A small robotic hand stands palm up and unclamped on a laboratory table, and this part is its foot. Four upright legs stand on it, each ending in a tenon 13 mm wide, 3 mm thick and 3 mm long; the tenons are centred 26.5 mm from the middle, 90° apart, with their broad faces square to the radius. The palm above weighs 0.11 kg, and the three fingers 0.53 kg with a common centre up to 80 mm off the middle, while they hold 0.12 kg up to 120 mm out in any direction. The hand must not tip, the foot must fit a 250 mm circle and add little to a hand that is carried about, and five are needed a year.

Tipping decides the outline. I cut it from 3 mm plywood by laser: about 21,400 mm² weighs some 44 g, where steel of that thickness would weigh 0.5 kg.

A 140 mm disc carries four lobes, 46 mm wide and reaching 107 mm. Between two lobes the tipping edge lies 82 mm out. There the load overturns by 0.12 × 38 = 4.6 kg mm, and the palm alone holds back 0.11 × 82 = 9 kg mm. A plain disc of the same area would have its edge at 82 mm all round; the lobes match that at their worst and give up to 107 mm along their own lines. The whole is 214 mm across.

The four slots are 13.3 × 3.3 mm, so the tenons enter with 0.3 mm of play for glue and end flush with the underside, which stays flat on the table.

The part in build123d (millimetres):

```python
"""Base plate."""

from build123d import *

PLY = 3
SLOT_PLAY = 0.3
BASE_D, LOBE_W, LOBE_REACH, LOBES = 140, 46, 107, 4
LEG_AT = 26.5
TENON_W = 13
LEGS = 4


def mortises():
    with BuildSketch() as slots:
        with PolarLocations(LEG_AT, LEGS):
            Rectangle(PLY + SLOT_PLAY, TENON_W + SLOT_PLAY)
    return slots.sketch


with BuildPart() as part:
    with BuildSketch():
        Circle(BASE_D / 2)
        for lobe in range(LOBES // 2):
            SlotOverall(2 * LOBE_REACH, LOBE_W, rotation=lobe * 360 / LOBES)
        add(mortises(), mode=Mode.SUBTRACT)
    extrude(amount=PLY)

result = part.part
```
